The deck joins all body parts of a small two-wheeled toy. Positions are in mm from the middle of the wheel axle: x along it toward the near wheel, y to the rear, z up.

- Two upright plates, 2.5 thick and 26 long, centred on y = 0, with far faces at x = 9.5 and 25.5. They come from below to shoulders at z = -9. A key lies across the deck at z = -6.5.
- A third upright, 2.5 thick and 8 long, has its far face at x = -35.5 and also comes from below.
- A neck plate, 2.5 thick, stands at x = -2. Its tab is 12 long, centred on y = -17.5, and hooks 2.5 forward under the deck.
- Below: a tape pad, 22 x 36, centred on (-15, -1.5).
- A 2.5 x 1 cable tie at (9, 19.5) loops round the rear edge.
- Room: x from -45 to 37, and within 36 of the axle.
- Loads: 30 N down at (-2, 0); 29 N up from the hook.
- Indoor use; 20,000 a year.

Everything that meets this piece is a flat plate or a pad, so it can be flat too: 2.5 mm basswood plywood, which fills the height from shoulders to key. It is laser-cut, because the grip of four press fits depends on slot width, and a laser can be corrected for each batch of sheet.

The slots are 2.4 mm wide and 0.1 mm shorter than their tabs, so the uprights hold by friction.

The outline is 72 x 50 mm with 4 mm corners. It leaves 2.5 mm of wood outside the far upright, 6 mm outside the near one, and 3.5 mm in front of the neck's slot for the hook to pull on.

If the deck alone spans the outer uprights, 30 N gives 30 x 31 x 27.5 / 58.5 = 437 N mm at the neck's slot. There 38 mm of width remains, so the stress is about 11 MPa. That holds only with the face grain along x, where basswood bears about 60 MPa. With the grain along y, the middle one of three equal plies would carry the load alone, at 437 / (38 x 0.83² / 6) = 100 MPa, and break. The program can't show the grain, so the cutting order must state it: face grain along x.

That grain leaves a weak spot: the hook bends the deck along y, where the middle ply works alone. The key holds the deck down from y = -13, 11.75 mm behind the hook's middle, so 29 N gives 29 x 11.75 = 341 N mm. Spread over the whole width, that is 341 / (69.6 x 0.83² / 6) = 43 MPa. But the hook pulls at one point, and if less than 50 mm of the width shares the load, the ply passes 60 MPa. So the first decks must be pulled at the hook with 29 N. If they crack, the sheet must have a middle ply of 1.25 mm, half its thickness: the 43 MPa falls to 19, and the 11 MPa along x rises only to 13.
 A rounded slot of 3.5 x 2 mm takes the cable tie.

CAD program (OpenSCAD, mm):

```openscad
// Deck. x and y are measured from the middle of the axle; z = 0 is the deck's underside, 9 below the axle's middle.

$fn = 96;
eps = 0.01;

PLY = 2.5;  // three-ply basswood, ordered sanded to this thickness
GRIP = 0.1;  // slots are this much smaller than what is pushed into them; trial cuts hold their width within 0.05
SLOT = PLY - GRIP;
DECK_W = 72;
DECK_L = 50;
DECK_R = 4;
DECK_X = -2;
DECK_Y = -2;
HANGER_X = 9.5;  // far face of the inner one
HANGER_PITCH = 16;
LUG_W = 26;
FAR_LUG_X = -35.5;  // far face
FAR_LUG_W = 8;
NECK_TAB_Y = -17.5;
NECK_TAB_L = 12;
TIE_AT = [9, 19.5];
TIE_SLOT = [3.5, 2];

module rounded_rectangle(size, r) {
    offset(r)
        square([size[0] - 2 * r, size[1] - 2 * r], center = true);
}

// size is overall, round ends included
module round_slot(size) {
    hull()
        for (side = [-1, 1])
            translate([side * (size[0] - size[1]) / 2, 0])
                circle(d = size[1]);
}

module tab_slot(length) {
    square([SLOT, length - GRIP], center = true);
}

difference() {
    linear_extrude(PLY)
        translate([DECK_X, DECK_Y])
            rounded_rectangle([DECK_W, DECK_L], DECK_R);

    translate([0, 0, -eps])
        linear_extrude(PLY + 2 * eps) {
            for (i = [0, 1])
                translate([HANGER_X + PLY / 2 + i * HANGER_PITCH, 0])
                    tab_slot(LUG_W);
            translate([FAR_LUG_X + PLY / 2, 0])
                tab_slot(FAR_LUG_W);
            translate([DECK_X, NECK_TAB_Y])
                tab_slot(NECK_TAB_L);
            translate(TIE_AT)
                round_slot(TIE_SLOT);
        }
}
```
